We need a plain bearing for the small shaft of a drain pump; there are two per pump, so 1,000,000 a year. The shaft is 3.95 mm, hardened and ground, and turns at 3,000 rpm for a minute at a time, in either direction. Rotor and impeller together weigh about 40 g.

Take the housing's face as zero. The hole is 8.6 mm across to a depth of 2.1 mm, then 6.5 mm across to a closed end at 6.6 mm. An O-ring of 6 mm bore and 1.5 mm cord goes in the wide part and must hold the bearing, since the housing is PP and creeps when warm. Leave about 2 mm at the closed end for grease, which has to last ten years. A steel washer of 9 mm diameter on the rotor runs against the bearing and must be stopped 1.2 mm above the housing's face.

Acetal runs well on hardened steel with grease, and it moulds cheaply. The bore is moulded small and reamed to 4 mm, for 0.05 mm of running clearance.

The body is 6.2 mm across. In the 8.6 mm pocket that leaves 1.2 mm for the 1.5 mm cord, a squeeze of 20%. The O-ring grips the bush without a press fit, and the 0.15 mm a side in the 6.5 mm hole lets the bush line up with the shaft.

A flange 10.5 mm across and 1.2 mm thick covers the pocket and gives the washer its thrust face. The body is 4.5 mm long, which leaves 2.1 mm for grease. Two channels, 0.3 mm deep, lead the grease along the bore, and a slit across the flange takes it to the washer.

CAD program (FreeCAD, mm):

```python
"""Bush."""

import FreeCAD as App
import Part
from FreeCAD import Vector

BORE = 4
BUSH_D = 6.2
BUSH_L = 4.5
BUSH_FLANGE_D = 10.5
BUSH_FLANGE_T = 1.2
FEED_DEPTH = 0.3

bore = BORE

outer = BUSH_D / 2
profile = [
    Vector(bore / 2 + 0.3, 0, -BUSH_FLANGE_T),
    Vector(BUSH_FLANGE_D / 2, 0, -BUSH_FLANGE_T),
    Vector(BUSH_FLANGE_D / 2, 0, 0),
    Vector(outer, 0, 0),
    Vector(outer, 0, BUSH_L - 0.6),
    Vector(outer - 0.3, 0, BUSH_L),
    Vector(bore / 2 + 0.3, 0, BUSH_L),
    Vector(bore / 2, 0, BUSH_L - 0.3),
    Vector(bore / 2, 0, 0.3 - BUSH_FLANGE_T),
]
face = Part.Face(Part.makePolygon(profile + profile[:1]))
bush = face.revolve(Vector(0, 0, 0), Vector(0, 0, 1), 360)

# channels along the bore and slits across the thrust face carry the grease
channel_w = BORE + 2 * FEED_DEPTH
bush = bush.cut(
    Part.makeBox(channel_w, 0.8, BUSH_FLANGE_T + BUSH_L, Vector(-channel_w / 2, -0.4, -BUSH_FLANGE_T))
)
bush = bush.cut(
    Part.makeBox(2 * BUSH_FLANGE_D, 1, 0.6, Vector(-BUSH_FLANGE_D, -0.5, -BUSH_FLANGE_T - 0.3))
)

result = bush
Part.show(result)
```
